The woven bed of a trampoline is a disc of 1,862 mm radius and 0.6 mm thick. Its cut edge would fray and tear if the springs pulled on it directly. This piece reinforces half of that edge; a second one does the other half.

- It must enclose the edge from above and below.
- 84 webbing loops, 25 mm wide, are sewn to its underside round the whole bed, about 139 mm apart. Each pulls outward with about 250 N when someone lands hard in the middle, and with more when they land near it. Each needs at least 40 mm of seam length, measured inward from the edge.
- It has to follow the curve without puckering, and flex with every jump.
- Rain and sunlight, all year.
- 100,000 a year.

Heavy polyester webbing folded over the edge puts cloth on both faces of the bed, so each loop's stitches pass through two layers of webbing as well as the weave. It flexes with the bed, which a stiff edging wouldn't.

Folded, it is 50 mm wide. That gives the loops their 40 mm of seam with some to spare. Each layer is 1.7 mm thick, so with the 0.6 mm bed between them the edge is 4 mm thick.

The webbing comes straight and is eased round the curve as it is sewn. Its inner edge runs on a radius 50 mm smaller than the outer one, which is 2.7% less length, little enough for the weave to take up. Half the circumference is about 5.85 m, so two lengths close the bed with two joints.

The model, in CadQuery:

```python
"""Binding. Heavy webbing, folded over the bed's edge."""

import cadquery as cq

BINDING_W = 50
BINDING_H = 4
BED_R = 1862
BED_T = 0.6
BINDING_T = (BINDING_H - BED_T) / 2
BINDING = (180, BED_R + BINDING_T)

angle, radius = BINDING

result = (
    cq.Workplane("YZ")
    .polyline(
        [
            (0, -BINDING_H / 2),
            (BINDING_W, -BINDING_H / 2),
            (BINDING_W, -BED_T / 2),
            (BINDING_T, -BED_T / 2),
            (BINDING_T, BED_T / 2),
            (BINDING_W, BED_T / 2),
            (BINDING_W, BINDING_H / 2),
            (0, BINDING_H / 2),
        ]
    )
    .close()
    .revolve(angle, (radius, 0), (radius, 1))
)
```
